We need the outer magnetic path of a breaker's short-circuit trip. It leads flux round a coil, from a fixed core at one end to a sliding plunger at the other.

Positions are along the coil's axis from the back of the fixed contact, positive toward the plunger:
- The fixed contact's front is at -1.5 mm. The core's neck, 5.04 mm in diameter, passes through it and ends at -2.5. An insulating rib starts at -2.55.
- The coil ends at 11.45 mm and reaches 7.25 mm from the axis.
- The plunger, 6 mm in diameter, slides in a plastic tube of 8 mm outside diameter, which is pushed in from the plunger's end and runs to 16 mm.
- The load tongue, at 11.45 to 12.95 mm, ends 6.9 mm below the axis. It is at the coil's other end electrically and mustn't be joined to the fixed contact.
- A shell rib lies 8.85 mm above the axis.

The shell is 15 mm wide inside. 120,000 pieces a year, for dry cabinets.

A U of soft steel over the coil closes the magnetic path with one piece and two bends. DC01 strip, 1 mm thick and 12 mm wide, is pierced, blanked and bent in a progressive die, then copper plated.

- **Front limb:** it lies on the fixed contact and ends flush with the core's neck, just short of the rib. Its 5 mm hole grips the 5.04 mm neck, so flux passes from steel to steel.
- **Rear limb:** an 8.2 mm hole lets the tube through, with the plunger inside it. A hole of 8 mm would leave no clearance on the 8 mm tube, and the plating would narrow it further. The limb stands 0.3 mm behind the coil.
- **Feet:** both limbs end 5.8 mm below the axis. The yoke is live from the fixed contact, so if it touched the load tongue, current would pass round the coil. This leaves 1.1 mm between them.
- **Top:** its underside clears the coil by 0.55 mm.

At 8.2 mm the large hole keeps 1.9 mm of steel at each side and 1.7 mm below, more than the sheet's thickness, so it can be pierced cleanly.

The part in build123d (millimetres):

```python
"""Yoke. The coil's axis runs along X at y = 41.5. The brief's zero is at x = -4.8, and the plunger lies toward -X."""

from build123d import *

CUT = Mode.SUBTRACT
BEND = 0.8
COPPER = 1.5
STRIP_W = 12
COIL_Y = 41.5
COIL_X = -6.4
WIRE = 3.2
TURNS = 2.5
COIL_PITCH = 3.3
TUBE_D = 8
CORE_NECK = 5
YOKE_T = 1
YOKE_Y = 49.8
TIP = (1, 4, 5)
FIXED_X = COIL_X + WIRE / 2  # back of the fixed contact
FACE_X = FIXED_X + COPPER + TIP[0]  # where the contacts meet
LEAD_X = COIL_X - TURNS * COIL_PITCH - WIRE / 2


def strip(points, thickness, radius, width, plane=Plane.XY):
    """Sheet bent along a centre line, with this inside radius."""
    with BuildPart() as part:
        with BuildSketch(plane):
            with BuildLine():
                FilletPolyline(*points, radius=radius + thickness / 2)
            trace(line_width=thickness)
        extrude(amount=width / 2, both=True)
    return part.part


right, left, foot, top = FACE_X - YOKE_T / 2, LEAD_X - 0.3 - YOKE_T / 2, COIL_Y - 5.8, YOKE_Y
with BuildPart() as yoke:
    add(strip([(right, foot), (right, top), (left, top), (left, foot)], YOKE_T, BEND, STRIP_W))
    for x, d in ((right, CORE_NECK), (left, TUBE_D + 0.2)):  # grips the core's neck, lets the tube through once plated
        with Locations((x, COIL_Y)):
            Cylinder(d / 2, 2, rotation=(0, 90, 0), mode=CUT)

result = yoke.part
```
